The shaft that carries and swings a spray robot's upper arm on its left side. Distances run outward along its axis from the arm's middle plane.

- Arm: a side plate from 48 to 56 mm, with a 60 mm bore and eight countersunk M6 screws on a 78 mm circle, the first 22.5° off the arm's length.
- A 25 × 47 × 12 ball bearing sits in the shaft's inner end, carries a second shaft on the same axis, and must float endwise.
- Main bearings: two angular-contact, 45 × 75 × 16, at 153 to 169 and 214 to 230, set by an M45 × 1.5 lock nut.
- Beyond them: an encoder ring and a keyless clamping bush, both of 40 mm bore. The belt wheel lies from 279 to 303.
- Stop bar: 20 mm thick, from 124.5 to 144.5, bears 22 mm from the axis, on the side toward the arm's far end. A cap round the shaft's back clamps it there with two screws. It must not slip round.
- Torque 350 Nm; belt pull 3.1 kN.
- 30 a year.

Diameters fall outward, so that bearings, nut, encoder ring and wheel slide on from one end: 54 mm shaft, 45 mm journals, M45 × 1.5 thread, 40 mm seat. The step from 54 to 45 mm is the shoulder against which the lock nut sets the bearings.

Stress is modest. At the 42.6 mm relief beside the thread, the belt's 3.1 kN acts 61 mm away and bends the shaft with 25 MPa; 350 Nm twist the 40 mm seat with 28 MPa. The bearing bores set the size. Tempered 42CrMo4 bar is turned as bought, and needs no hardening that would distort the journals.

At the arm, a 59.9 mm spigot centres the side plate. A flange 98 mm across and 13 mm thick takes the eight M6 threads, each with 1.1 kN at peak.

The inner bearing's seat is 47.02 mm wide and 13 mm deep, so its outer ring can slide 1 mm. A flat 22 mm long, cut 5 mm into the shaft, keeps the stop bar from turning.

The part in build123d (millimetres):

```python
"""Shoulder trunnion."""

import math
from functools import cache
from build123d import *

X = Vector(1, 0, 0)
Z = Vector(0, 0, 1)
CUT = Mode.SUBTRACT
BEARINGS = {"6001": (12, 28, 8), "6005": (25, 47, 12), "6204": (20, 47, 14), "6800": (10, 19, 5), "6801": (12, 21, 5), "6804": (20, 32, 7),
            "6805": (25, 37, 7), "6904": (20, 37, 9), "7009": (45, 75, 16), "32018": (90, 140, 32)}  # ISO 15 and ISO 355: bore, outside, width
SLIP = 0.04  # play of a shaft or spigot that slides into its bore


def shaft_fit(bearing):
    """k5 to m5 in the bearing's bore; n6 in bores over 80 mm."""
    inside = BEARINGS[bearing][0]
    return inside + (0.04 if inside > 80 else 0.01)


def polar(radius, angle):
    return radius * math.cos(math.radians(angle)), radius * math.sin(math.radians(angle))


def ring(number, diameter, start=0.0):
    return [polar(diameter / 2, start + 360 * k / number) for k in range(number)]


def rectangle(x0, y0, x1, y1, radius=0):
    return [(*p, radius) if radius else p for p in ((x0, y0), (x1, y0), (x1, y1), (x0, y1))]


ARM_THREAD = (45, 1.5)
CARTRIDGE_END, INNER_BEARING_X, THREAD_END, SHAFT_END, SHAFT_D, WHEEL_SEAT = 230, 153, 242, 303, 54, 40
CRANK_FLAT = 22
STOP_BAR_T = 20
STOP_BAR_X = {"inner": 63.5, "outer": 124.5}
BAR_PLAY = 1  # at each end of the flat, as the bar keeps the thickness of its rolled plate; its cap clamps it
BAR_FLAT = (STOP_BAR_X["outer"] - BAR_PLAY, STOP_BAR_X["outer"] + STOP_BAR_T + BAR_PLAY)
UPPER_IN = 48
SIDE_T = 8
UPPER_OUT = UPPER_IN + SIDE_T
TRUNNION_SPIGOT = 60
TRUNNION_SCREWS = ring(8, 78, 22.5)


def outline(points, plane=Plane.XY):
    """A polygon; a third number rounds that corner."""
    with BuildSketch(plane) as sketch:
        Polygon(*[p[:2] for p in points], align=None)
        for x, y, radius in (p for p in points if len(p) > 2):
            fillet(sketch.vertices().sort_by_distance((x, y, 0))[0], radius)
    return sketch.sketch


def slab(points, low, high, plane=Plane.XY, mode=Mode.ADD):
    extrude(outline(points, plane.offset(low)), high - low, dir=plane.z_dir, mode=mode)


def toward(a, b, distance):
    share = distance / math.dist(a[:2], b[:2])
    return a[0] + (b[0] - a[0]) * share, a[1] + (b[1] - a[1]) * share


def turned(profile, lead_in=0.5, plane=Plane.XY, mode=Mode.ADD):
    """Revolves a half section (radius, z), drawn counter-clockwise; square outside corners get their lead-in."""
    points = []
    for a, b, c in zip(profile[-1:] + profile, profile, profile[1:] + profile[:1]):
        turn = (b[0] - a[0]) * (c[1] - b[1]) - (b[1] - a[1]) * (c[0] - b[0])
        legs = math.dist(a, b), math.dist(b, c)
        square = turn > 0.99 * legs[0] * legs[1]
        points += [toward(b, a, lead_in), toward(b, c, lead_in)] if lead_in and square and b[0] and min(legs) > 1.9 * lead_in else [b]
    revolve(outline(points, Plane(plane.origin, plane.x_dir, -plane.y_dir)), Axis(plane.origin, plane.z_dir), mode=mode)


def steps(start, outside, inside=()):
    """A half section from (diameter, z at which it ends) along the outside and along the bore."""
    def run(lengths):
        ends = [start] + [z for _, z in lengths]
        return [(d / 2, z) for k, (d, _) in enumerate(lengths) for z in ends[k:k + 2]]
    return run(outside) + run(inside or [(0, outside[-1][1])])[::-1]


def sink(points, plane, profile):
    with BuildPart(mode=Mode.PRIVATE) as tool:
        turned(profile, 0)
    add([plane.location * Pos(*p) * tool.part for p in points], mode=CUT)


def holes(points, d, depth, plane):
    sink(points, plane, steps(-depth, [(d, 0)]))


def top(z):
    return Plane.XY.offset(z)


def under(z):
    """Looks down; its y runs against the piece's."""
    return Plane((0, 0, z), x_dir=X, z_dir=-Z)


def stepped_bore(bores, plane):
    """bores: (diameter, depth), the widest first; its mouth has a lead-in."""
    profile = steps(-bores[-1][1], [(d, -above[1]) for (d, _), above in zip(bores[::-1], bores[-2::-1] + [(0, 0.5)])])[:-2]
    sink([(0, 0)], plane, profile + [(bores[0][0] / 2 + 0.5, 0), (0, 0), (0, -bores[-1][1])])


def flat_on(at, low, high):
    """Takes off what lies beyond x = at, between two heights."""
    slab(rectangle(at, -SHAFT_D, SHAFT_D, SHAFT_D), low, high, mode=CUT)


def wheel_end():
    """The outer end of both shafts on the shoulder axis: journals, relief, thread for the lock nut, and the seat of encoder and wheel."""
    thread = ARM_THREAD[0]
    return [(SHAFT_D, INNER_BEARING_X), (shaft_fit("7009"), CARTRIDGE_END - 2), (thread - 2.4, CARTRIDGE_END + 2), (thread, THREAD_END), (WHEEL_SEAT, SHAFT_END)]


def floating_seat(bearing):
    """G7 and a millimetre of room behind: the outer ring slides, so that each shaft on the shoulder axis is held endwise by its own main bearings alone."""
    _, outside, width = BEARINGS[bearing]
    return outside + 0.02, width + 1


TRUNNION_FLANGE = UPPER_OUT + 13


@cache
def make_shoulder_trunnion():
    """Its flat looks along +x, up the arm."""
    seat, depth = floating_seat("6005")
    with BuildPart() as trunnion:
        turned(steps(UPPER_IN, [(TRUNNION_SPIGOT - 3 * SLIP, UPPER_OUT), (98, TRUNNION_FLANGE), *wheel_end()]))
        stepped_bore([(seat, depth), (40, depth + 2)], under(UPPER_IN))
        holes(TRUNNION_SCREWS, 6, TRUNNION_FLANGE - UPPER_OUT, top(TRUNNION_FLANGE))
        flat_on(CRANK_FLAT, *BAR_FLAT)
    return trunnion.part


result = make_shoulder_trunnion()
```
